The shaft of a drone's lift motor joins its turning bell to two bearings and holds the propeller. Heights are from the motor's mounting face. The bearings' 10 mm inner rings sit at 5 to 10 and 27 to 32 mm with a loose sleeve between them, and their fixed outer rings begin at 13.4 mm diameter. A washer and an M4 × 8 screw close the stack from below. The bell's hub, with a 10 mm bore, must sit tight at 35 to 46 mm. Above it the propeller, also bored 10 mm, has to lift off by hand; it ends at 57 mm, under an M10 × 1 nut threaded 12.5 mm deep. The propeller pulls up with 79 N at up to 6,700 rpm. Torque passes by pins from bell to propeller. Output is 1,600 shafts a year.

Bearings, bell and propeller all have a 10 mm bore, but each needs its own fit, so diameter is what matters here. The shaft is turned from 420 stainless steel, hardened to 33 HRC and ground: 10.00 mm for the bearings, 10.03 mm for the pressed bell and 9.96 mm for the propeller.

A 12.5 mm collar between 32 and 35 mm separates bearings and bell. It stops the bell's hub on one side and the upper inner ring on the other, and stays clear of the fixed outer ring.

The lower end starts at 5.5 mm, 0.5 mm inside the bearing. The washer therefore presses the inner ring, sleeve and second ring against the collar, and never lands on the shaft. The M4 thread is 9 mm deep.

At the top an M10 × 1 stud rises 11 mm above the propeller. A relief groove lets the thread end cleanly below the nut.

No drive torque passes through the shaft, so a 4.5 mm bore, 42 mm deep from the top, saves mass.

The part in CadQuery (millimetres):

```python
"""Rotor shaft."""

import math
import cadquery as cq

TAP_DRILL = {3: 2.5, 4: 3.3, 5: 4.2}
DRILL_POINT = 118
LEAD_IN = 0.4
BEARING_BORE = 10
BEARING_W = 5
BEARINGS_Z = (5, 27)
BASE_H = BEARINGS_Z[1] + BEARING_W
CAP_UNDER = 35
SEAT_Z = 46
COLLAR_D, SHAFT_SHORT, SHAFT_PRESS, SHAFT_PLAY = 12.5, 0.5, 0.03, 0.04
STUD_D = 10
STUD_L = 11
RELIEF_D = 8.6
RELIEF_W = 2
SHAFT_THREAD, SHAFT_DRILLED, SHAFT_HOLLOW_D, SHAFT_HOLLOW = 9, 12, 4.5, 42
HUB_H = 11
NUT_Z = SEAT_Z + HUB_H


def half_section(points):
    """The face that is revolved about z, through points (radius, height)."""
    return cq.Workplane("XZ").polyline(points).close()


def blind_hole(d, depth, core, drilled):
    """A hole up from z = 0: d across to depth, then the drill's size and its point."""
    point = core / 2 / math.tan(math.radians(DRILL_POINT / 2))
    steps = [(d / 2, depth), (core / 2, depth)] if d != core else []
    section = half_section([(0, 0), (d / 2, 0), *steps, (core / 2, drilled), (0, drilled + point)])
    return section.revolve(360, (0, 0, 0), (0, 1, 0))


SHAFT_FROM, SHAFT_TO, STUD_FROM = BEARINGS_Z[0] + SHAFT_SHORT, NUT_Z + STUD_L, NUT_Z - 0.5


def shaft_section(stock=0.0):
    """Journal and stud ends, each from its tip to the collar's rim; stock is left for grinding."""
    journal, seat, pilot = (BEARING_BORE / 2 + more / 2 + stock for more in (0, SHAFT_PRESS, -SHAFT_PLAY))
    lower = [(journal - LEAD_IN - stock, SHAFT_FROM), (journal, SHAFT_FROM + LEAD_IN + stock), (journal, BASE_H), (COLLAR_D / 2, BASE_H)]
    upper = [(STUD_D / 2 - 0.7, SHAFT_TO), (STUD_D / 2, SHAFT_TO - 0.7), (STUD_D / 2, STUD_FROM + 0.7), (RELIEF_D / 2, STUD_FROM), (RELIEF_D / 2, STUD_FROM - RELIEF_W),
             (pilot, STUD_FROM - RELIEF_W), (pilot, SEAT_Z - 0.5), (seat, SEAT_Z - 1), (seat, CAP_UNDER), (COLLAR_D / 2, CAP_UNDER)]
    return lower, upper


lower, upper = shaft_section()
thread = blind_hole(4, SHAFT_THREAD, TAP_DRILL[4], SHAFT_DRILLED).translate((0, 0, SHAFT_FROM))
hollow = (
    blind_hole(SHAFT_HOLLOW_D, SHAFT_HOLLOW, SHAFT_HOLLOW_D, SHAFT_HOLLOW)
    .rotate((0, 0, 0), (1, 0, 0), 180)
    .translate((0, 0, SHAFT_TO))
)

result = (
    half_section([(0, SHAFT_FROM), *lower, *reversed(upper), (0, SHAFT_TO)])
    .revolve(360, (0, 0, 0), (0, 1, 0))
    .cut(thread)
    .cut(hollow)
)
```
